- The lid over a survey drone's battery bay, taken off at each pack change.
- Datum: the rear edge of the opening, at x 190, z 155. The seat falls 6.5° toward the nose and is 223 mm long.
- It rests on a 1 mm thick rim strip on each side, 8 mm wide. The strips' outer edges are 98 mm from the centre plane at the rear, 91 mid-length and 58 at the front.
- The outside continues the body, whose back is at z 188 at x 200, 176 at 300 and 160 at 380.
- Two thick pack leads cross under the rear edge, within 60 mm of the centre plane and up to 11 mm above the seat.
- Latch at the rear: flush plate 42 x 29 x 1.5 mm with a channel up to 7.6 mm wide below it, reaching 7 mm under the outer surface. Its bolt, 4 mm wide, slides out through the lid's rear edge, 6 to 10 mm under the outer surface, into a catch plate on the body, 28 mm wide and reaching 16 mm under that surface. Tongue at the front: 26 x 40 x 2 mm, centred 217 mm from the datum.
- About 15 N suction, and rain. Yearly need: 400.

The whole top of the nose lifts off, so the packs can be reached across the full width of the body. Bead foam, moulded and parted on the sloping seat, makes this dome in one light piece.

From 46 to 196 mm along the seat it is hollowed to a 5 mm skin, whose edge lands on the 8 mm rim strips. Behind that, the foam stays thick to hold the latch.

The pack leads decide the rear end. A slot 120 mm wide, reaching 12 mm above the seat, runs in under the edge and opens into a pocket that reaches 16 mm. Without it the lid would sit on the leads.

At the front, a 2 mm recess takes the tongue. The lid goes in nose first and is pressed down at the latch.

Two strips of soft closed-cell foam tape, 5 mm wide and 1.5 mm thick, keep rain out at the lid's ends. Without them the 0.6 mm seam at the rear edge, which has no rim under it, opens straight into the slot over the pack leads. The front seam has no rim under it between the strips' ends either: the lid stands 1 mm above the seat there, and the gap leads into the bay.

The rear tape is stuck to the lid's rear face, from side to side just above the slot and below the catch. Its ends turn down to the rim strips and reach 1 mm below the foam, onto the seat, or water gets in below them at the sides. It pushes the lid forward, which can widen the rear seam to 1.2 mm; tape 1 mm thick would then leave a gap. The front tape is stuck under the lid, 6 mm behind its front edge, from rim strip to rim strip and across the tongue, and is squeezed to about 1 mm. On the front face it would miss the rim strips, which end 2.4 mm behind that face.

The part in CadQuery (millimetres):

```python
"""Front hatch."""

import math
import cadquery as cq

SEAM = 0.6  # round hatches and covers
RIM_T = 1.0
PLATE_T = 2.0
LINING = 5
TAIL_JOINT_X, NOSE_X, THRUST_Z = -570, 486, 88
FUSELAGE_ROWS = [
    (TAIL_JOINT_X, 46, 61, 141, 101, 3.4, 3.4),
    (-440, 63, 51, 151, 100, 3.6, 3.5),
    (-320, 79, 39, 163, 98, 3.8, 3.7),
    (-200, 93, 27, 176, 96, 3.8, 3.9),
    (-80, 102, 19, 187, 94, 3.9, 4.0),
    (60, 106, 16, 192, 92, 4.0, 4.0),
    (200, 106, 16, 188, 90, 3.6, 4.0),
    (300, 99, 18, 176, 89, 3.2, 3.8),
    (380, 84, 24, 160, 88, 2.8, 3.3),
    (440, 63, 35, 143, 88, 2.4, 2.6),
    (NOSE_X, 39, 49, 127, THRUST_Z, 2.0, 2.0),
]


def sloped(x, z, angle, back=False):
    """A plane across the aircraft through (x, z) that rises toward the nose by angle; it may count backward."""
    c, s = math.cos(math.radians(angle)), math.sin(math.radians(angle))
    return cq.Plane(origin=(x, 0, z), xDir=(-c, 0, -s) if back else (c, 0, s), normal=(-s, 0, c))


SEAT = sloped(190, 155, -6.5)
OPENING_L, OPENING_W = 223, 230
TONGUE_L, TONGUE_W = 26, 40
TONGUE = 217  # middle of the tongue along its seat
LATCH = sloped(194.5, 189, -5, back=True)
LATCH_L, LATCH_W, LATCH_T, LATCH_FLOOR = 42, 29, 1.5, -6.1
BOLT_NOSE_Z = (-10, -6)
LATCH_FLOOR_X = (-38, -11)
CATCH_Z = (-16, -1.5)


def about(middle, size):
    return middle - size / 2, middle + size / 2


def box(plane, x, width, z):
    """The box on a plane between two values of x and of z, centred across the aircraft."""
    return (
        cq.Workplane(plane)
        .workplane(offset=z[0])
        .center((x[0] + x[1]) / 2, 0)
        .rect(x[1] - x[0], width)
        .extrude(z[1] - z[0])
    )


def evened(rows, count):
    """Rows at even steps, on curves that pass through the given ones and never overshoot them."""
    steps = [math.hypot(b[0] - a[0], b[1] - a[1]) ** 0.6 for a, b in zip(rows, rows[1:])]
    rates = [[(v - u) / h for u, v in zip(a, b)] for a, b, h in zip(rows, rows[1:], steps)]
    slopes = [rates[0], *([2 * p * q / (p + q) if p * q > 0 else 0 for p, q in zip(a, b)] for a, b in zip(rates, rates[1:])), rates[-1]]
    for i in range(count):
        s, k = i * sum(steps) / (count - 1), 0
        while k < len(steps) - 1 and s > steps[k]:
            s, k = s - steps[k], k + 1
        t, h = s / steps[k], steps[k]
        yield [
            (1 + 2 * t) * (1 - t) ** 2 * a + t * (1 - t) ** 2 * h * p + t * t * (3 - 2 * t) * b + t * t * (t - 1) * h * q
            for a, b, p, q in zip(rows[k], rows[k + 1], slopes[k], slopes[k + 1])
        ]


def hull(rows, count=18):
    """A smooth body along x through superelliptic sections."""
    sections = []
    for x, half, low, high, mid, above, below in evened(rows, count):
        points = []
        for k in range(32):
            c, s = -math.cos(k * math.pi / 16), math.sin(k * math.pi / 16)
            power, rise = (above, high - mid) if s > 0 else (below, mid - low)
            reach = (abs(c) ** power + abs(s) ** power) ** (-1 / power)
            points.append(cq.Vector(x, half * reach * c, mid + rise * reach * s))
        edge = cq.Edge.makeSpline(points, periodic=True, parameters=list(range(33)))
        sections.append(cq.Wire.assembleEdges([edge]))
    return cq.Workplane(obj=cq.Solid.makeLoft(sections))


def lining(rows, wall):
    """The inside of a hull whose wall is this thick."""
    return hull([(x, half - wall, low + wall, high - wall, *rest) for x, half, low, high, *rest in rows])


# A solid hatch with the pocket for its latch
hatch = (
    hull(FUSELAGE_ROWS)
    .intersect(box(SEAT, (SEAM, OPENING_L - SEAM), OPENING_W - 2 * SEAM, (RIM_T, RIM_T + 50)))
    .cut(box(LATCH, (-LATCH_L, 5), LATCH_W, (-LATCH_T, 5)))
    .cut(box(LATCH, (LATCH_FLOOR_X[0], 5), 8, (LATCH_FLOOR - RIM_T, 0)))
    .cut(box(LATCH, (-12.5, 5), 4.8, (BOLT_NOSE_Z[0] - 0.2, 0)))
    .cut(box(LATCH, (0, 5), LATCH_W, (CATCH_Z[0] - 0.5, 0)))
)

# The hollow of the hatch and the recess for its tongue
recess = box(SEAT, about(TONGUE, TONGUE_L), TONGUE_W, (RIM_T - 2, RIM_T + PLATE_T))
dome = lining(FUSELAGE_ROWS, LINING).intersect(box(SEAT, (46, 196), 220, (0, 40)))
latch_room = (
    cq.Workplane(SEAT)
    .placeSketch(
        cq.Sketch()
        .polygon([(12, -70), (50, -66), (50, 66), (12, 70), (12, -70)])
        .vertices("<X")
        .fillet(8)
    )
    .extrude(16)
)
over_pack_leads = box(SEAT, (-1, 14), 120, (0, 12))  # the sealing tape needs the 5 mm of rear face above this

result = hatch.cut(recess).cut(dome).cut(latch_room).cut(over_pack_leads)
```
